Each end of a 12 mm guide shaft in an autosampler needs a seat on a 2 mm sheet wall. The shaft passes through a 13 mm hole in the wall, at right angles to it. Dimensions run from the shaft's axis.

- Two M3 × 8 screws come through the wall, 8 mm to either side and 13 mm below the axis.
- The part places the shaft, carries 33 N across it, and stops it from sliding or turning.
- The shaft is pushed through endways, then locked by a key from the front.
- A moving bearing block can come within 9.5 mm of the wall.
- A bend in the wall begins 16 mm behind the axis. A clamp bar lies 24.5 mm below it.
- 1,600 a year.

With 9.5 mm before the moving block, I choose a plate 8 mm thick, milled from 6061-T6. The load is no matter: 33 N over 12 × 8 mm is 0.3 MPa. Position is, so outline, reamed 12.02 mm seat and the two M3 threads are cut in one set-up.

The plate is 28 mm wide, which ends 2 mm before the wall's bend. It reaches 18 mm below the axis, leaving 5 mm under the screws' centres, and 10 mm above it.

An M4 thread from the front edge takes the set screw. The metal there is 8 mm deep, so an M4 × 8 screw sits flush when it meets the shaft. Its hole is drilled in a jig. Anodising is masked where sizes matter.

The model, in build123d:

```python
"""Shaft support. Screwed to the frame's end; a set screw locks the X shaft, which runs along x, in its reamed seat."""

from build123d import *

SHAFT_D = 12
SUPPORT_T, SUPPORT_W, SUPPORT_Z, SUPPORT_PITCH, SUPPORT_DROP = 8, 28, (-18, 10), 16, 13
HUB_D = 6.35
PITCH = {2.5: 0.45, 3: 0.5, 4: 0.7, 5: 0.8, 6: 1, HUB_D: 0.907}
LEFT = (-1, 0, 0)
RIGHT = (1, 0, 0)
BACK = (0, 1, 0)


def about(size, middle=0):
    return middle - size / 2, middle + size / 2


def outline(points, plane=Plane.XY, radius=0):
    """A closed sketch; a third number in a point is that corner's own radius."""
    with BuildSketch() as sketch:
        Polygon(*[p[:2] for p in points], align=None)
        for p in points:
            if r := (p[2] if len(p) > 2 else radius):
                fillet(sketch.vertices().sort_by_distance((*p[:2], 0))[0], r)
    return plane * sketch.sketch


def rounded(x, y, radius, plane=Plane.XY):
    return outline([(x[0], y[0]), (x[1], y[0]), (x[1], y[1]), (x[0], y[1])], plane, radius)


def prism(sketch, way, length, mode=Mode.ADD):
    extrude(sketch, length, dir=way, mode=mode)


def turned(profile, mode=Mode.ADD):
    """A body of revolution about z from (diameter, z) points."""
    return revolve(outline([(d / 2, z) for d, z in profile], Plane.XZ), Axis.Z, mode=mode)


def mouth(d, kind, seat):
    """The lead-in of a hole that fits."""
    return d + 0.6 if kind in ("ream", "bore") and not seat else 0


def holes(points, way, d, depth, kind="drill", blind=False, seat=None, sink=0):
    """Holes that enter at the points. kind: drill, tap, ream, or bore (flat floor). seat: a counterbore's diameter and depth; sink: a countersink's diameter."""
    sink = sink or mouth(d, kind, seat)
    entry = [(seat[0], 0), (seat[0], seat[1]), (d, seat[1])] if seat else [(sink, 0), (d, (sink - d) / 2)] if sink else [(d, 0)]
    floor = [(d, depth), (0, depth)]
    if blind and kind != "bore":
        core, past = {"drill": (d, 0), "tap": (d - PITCH.get(d, 0), 2 * PITCH.get(d, 0)), "ream": (d - 0.2, 0.7)}[kind]
        floor = [(d, depth), *([(core, depth), (core, depth + past)] if past else []), (0, depth + past + 0.3 * core)]
    tool = turned([(0, 0), *entry, *floor], Mode.PRIVATE)
    with Locations(*[Plane(p, z_dir=way) for p in points]):
        add(tool, mode=Mode.SUBTRACT)


def at_x(x):
    """Sketch plane with y and z."""
    return Plane.YZ.offset(x)


half = SUPPORT_T / 2
with BuildPart() as part:
    prism(rounded(about(SUPPORT_W), SUPPORT_Z, 2, at_x(-half)), RIGHT, SUPPORT_T)
    holes([(half, 0, 0)], LEFT, SHAFT_D + 0.02, SUPPORT_T, "ream")
    holes([(half, y, -SUPPORT_DROP) for y in about(SUPPORT_PITCH)], LEFT, 3, SUPPORT_T, "tap")
    holes([(0, -SUPPORT_W / 2, 0)], BACK, 4, (SUPPORT_W - SHAFT_D) / 2 + 1, "tap")

result = part.part
```
